In each finger drive of a robotic hand, a cord spool sits on a gearmotor's shaft. You design the hub between them. Heights are from the floor of the drive's chamber.

- **Shaft:** 3 mm, ends at 5.0, with a flat 1.0 mm from its axis from 0.5 up. The gearhead's face is at -3.5.
- **Spool:** 8.03 mm bore, stands from 0.9 to 9.2 and must be carried from below.
- **Slip ring between hub and spool:** 7 x 8 x 4 mm, from 5.0 to 9.0; it slips at 0.53 N m at most.
- **Ball bearing:** 3 x 7 x 3, from 10.0 to 13.0, its inner ring 4.3 mm across. The room over it ends at 13.8.
- **Access:** a key comes in from one side at 2.8, through a 3.2 mm hole in the spool.

The cord pulls sideways at 7.5 with up to 100 N. The chamber gets wet with rain and sap. 360 a year.

Wet and sap rule out plain steel, so the hub is stainless 303. It is turned from bar, reamed in a collet, then cross-drilled and tapped in a jig.

It stands 0.3 mm off the floor. From there up:

- a rim, 10 mm across and 0.6 high, that carries the spool;
- a 7.95 mm barrel that guides the spool's bore with 0.08 mm of play;
- a 7 mm seat for the slip ring, from 5.0;
- a 4.2 mm shoulder that touches only the bearing's inner ring;
- a 3.005 mm journal, a light press in that ring, with a tapered end.

The bearing takes 100 x 11 / 15 = 73 N. At the journal's root, 1.5 mm away, that is 110 N mm and 41 MPa.

The 3 mm bore is 5.9 mm deep, so the shaft doesn't bottom. An M3 set screw at 2.8 bears on the shaft's flat, so torque doesn't rest on friction alone.

The part in FreeCAD (millimetres):

```python
"""Spool hub. Its underside lies on z = 0, which is 0.3 above the chamber's floor; the constants that end in _Z count from 110.5 below that floor.
The set screw looks toward +y, the side from which the key comes in."""

import FreeCAD as App
import Part
from FreeCAD import Vector

LEAD_IN = 0.3
SHAFT_D = 3
FLOOR_Z = 110.5
HUB_Z = FLOOR_Z + 0.3
HUB_D = 8
HUB_PLAY = 0.05
HUB_RIM_D = 10
HUB_BORE_L = 5.9
RING_BORE = 7
RING_Z = 115.5
SPOOL_Z = HUB_Z + 0.6
SPOOL_L = 8.3
GRUB_Z = 113.3
GRUB_D = 3
BEARING_BORE = 3
BEARING_W = 3
BEARING_Z = 120.5
BEARING_SHOULDER = 4.2
JOURNAL_D = 3.005


def facing(y):
    """The plane at y, looking toward +y; its points are (-x, z)."""
    return App.Placement(Vector(0, y, 0), App.Rotation(Vector(-1, 0, 0), Vector(0, 0, 1), Vector(0, 1, 0)))


def turned(*points):
    """A body of revolution about z; the points are (diameter, z)."""
    profile = [Vector(d / 2, 0, z) for d, z in points]
    face = Part.Face(Part.makePolygon(profile + profile[:1]))
    return face.revolve(Vector(0, 0, 0), Vector(0, 0, 1), 360)


def hub_outline():
    d, rim, step, top, seat = HUB_D - HUB_PLAY, *(z - HUB_Z for z in (SPOOL_Z, RING_Z, SPOOL_Z + SPOOL_L, BEARING_Z))
    return [(HUB_RIM_D, 0), (HUB_RIM_D, rim), (d, rim), (d, step), (RING_BORE, step), (RING_BORE, top - 0.2), (RING_BORE - 0.4, top), (BEARING_SHOULDER, top), (BEARING_SHOULDER, seat),
            (JOURNAL_D, seat), (JOURNAL_D, seat + BEARING_W), (BEARING_BORE - 2 * LEAD_IN, seat + BEARING_W + LEAD_IN)]


outline = hub_outline()
hub = turned((SHAFT_D, HUB_BORE_L), (SHAFT_D, 0), *outline, (0, outline[-1][1]), (0, HUB_BORE_L))
grub = Part.makeCylinder(GRUB_D / 2, HUB_D)
grub.Placement = facing(0) * App.Placement(Vector(0, GRUB_Z - HUB_Z, 0), App.Rotation())
hub = hub.cut(grub).removeSplitter()

result = hub
Part.show(result)
```
